Five hundred bonnets a year are needed for a painted wooden display truck kept indoors. The bonnet sits on a chassis 52 mm wide and reaches from the grille back to the windscreen, 60 mm behind its front face. Heights are from the chassis top, lengths from the bonnet's front. Flat cab sides lie against both flanks up to 30.5 mm high, each with a 3 mm peg reaching 7 mm inward, 25 mm back and 22.5 mm up. The windscreen's foot starts at 30.5 mm and must find a face to be glued to; its window starts at 53 mm and must stay clear. An ornament 6 mm thick, up to 6.4 mm in a thick sheet, stands across the bonnet from 6 mm back, its 20 mm wide foot ending 34 mm up. A 15 N flick may hit it 25.5 mm above the bonnet.

One acacia block, 52 x 40 x 60 mm, does the whole job. Its section is constant, so it is sawn from a long bevelled strip. The bevels start at 30.5 mm, level with the cab sides' top edges, and narrow the top to 36 mm. The 9.5 mm above that line gives the windscreen its glue face and stays well below the window.

The ornament's slot is 6.4 mm wide, to take the thickest sheet, and 6 mm deep. It runs out at both ends, so a router cuts it in a straight pass. The flick gives about 430 Nmm at the slot's mid-depth, which the walls bear at about 4 MPa.

The peg holes are 3.1 mm across and 9.5 mm deep, 2.5 mm beyond the pegs, for the drill's point and spare glue.

The part in FreeCAD (millimetres):

```python
"""Bonnet."""

import FreeCAD as App
import Part
from FreeCAD import Vector

THIN = 3
BOARD = 6
FIT, GLUE = 0.4, 0.1  # room for a sheet at its thickest (EN 315), and for a film of glue
WHEEL_D = 50
AXLE_Z, FRONT_AXLE_Y = WHEEL_D / 2, 36
DECK_Z = 41
CHASSIS_W = 52  # as wide as the bonnet
BUMPER_T = 8
DOWEL_ROOM = 2.5
BONNET_H, BONNET_TOP, SHOULDER_H = 40, 36, 9.5
BONNET_Y = BUMPER_T + THIN
SLOT_Y, SLOT_W, SLOT_DEPTH = 17, BOARD + FIT, 6
SCREEN_Y = 71
FENDER_T = 7
FENDER_R = 42
SIDE_DOWEL_D = 3
SIDE_ENTRY = 7
SIDE_HOLE = SIDE_ENTRY + DOWEL_ROOM
CROWN_DOWEL = (FRONT_AXLE_Y, AXLE_Z + FENDER_R - FENDER_T / 2)


def shouldered(width, height, top, shoulder):
    """Outline of the bonnet and the grille: a rectangle with clipped top corners."""
    half = [(width / 2, 0), (width / 2, height - shoulder), (top / 2, height)]
    return half + [(-x, y) for x, y in reversed(half)]


points = [Vector(x, 0, z) for x, z in shouldered(CHASSIS_W, BONNET_H, BONNET_TOP, SHOULDER_H)]
outline = Part.makePolygon(points + points[:1])
bonnet = Part.Face(outline).extrude(Vector(0, SCREEN_Y - BONNET_Y, 0))

# slot for the ornament
slot = Part.makeBox(
    CHASSIS_W,
    SLOT_W,
    SLOT_DEPTH,
    Vector(-CHASSIS_W / 2, SLOT_Y - BONNET_Y, BONNET_H - SLOT_DEPTH),
)
bonnet = bonnet.cut(slot)

for side in (-1, 1):
    hole = Part.makeCylinder(
        (SIDE_DOWEL_D + GLUE) / 2,
        SIDE_HOLE,
        Vector(side * CHASSIS_W / 2, CROWN_DOWEL[0] - BONNET_Y, CROWN_DOWEL[1] - DECK_Z),
        Vector(-side, 0, 0),
    )
    bonnet = bonnet.cut(hole)

result = bonnet
Part.show(result)
```
